- Carries the turning force from a handle to the hub of a hand-wound hose reel.
- Hub: 30 mm diameter with a flat end face and a 16 mm spigot, whose length will be matched to the arm; permanently joined.
- Handle spindle: parallel to the hub, 130 mm from its axis. An M10 end passes through the arm, with a 15.7 mm shoulder on one side and a 20 mm washer and nut on the other, tightened to 30 N m. The M10 end is 22 mm long; washer and nut take 13.4 mm.
- Load: a 250 N hand push, centred on the handle 55 mm out from the arm, either round the hub or straight along its axis.
- Outdoors, often wet, held close to the user's hands.
- Quantity: 2,000 a year.

The worst push is along the hub's axis, because it bends the arm across its thin direction. At the hub's edge, 115 mm from the handle, 250 N makes 28.8 N m. With 6 mm of S235, about 36.6 mm wide there, the stress is 131 MPa, safely below the 235 MPa yield. A 4 mm plate would reach 295 MPa and stay bent.

The outline follows the moment, from 38 mm round the hub to 26 mm at the handle, where it still leaves 3 mm beyond the washer. Both ends are full rounds, so no corner catches a hand.

The part stays flat, so it is only laser-cut and tumbled, with no bending. The holes have 0.3 mm of clearance: 16.3 mm for the spigot and 10.3 mm for the spindle. The spigot centres the hub for welding, and zinc plating follows the weld so that it covers the joint too.

The model, in OpenSCAD:

```openscad
// Crank arm.

$fn = 192;

crank_r = 130;
arm_t = 6;
arm_hub_d = 38;
arm_end_d = 26;
hub_spigot = 16;
spindle_thread = 10;

eps = 0.01;

module arm() {
    difference() {
        linear_extrude(arm_t)
            hull() {
                circle(d = arm_hub_d);
                translate([crank_r, 0]) circle(d = arm_end_d);
            }
        translate([0, 0, -eps])
            cylinder(r = hub_spigot / 2 + 0.15, h = arm_t + 2 * eps);
        translate([crank_r, 0, -eps])
            cylinder(r = spindle_thread / 2 + 0.15, h = arm_t + 2 * eps);
    }
}

arm();
```
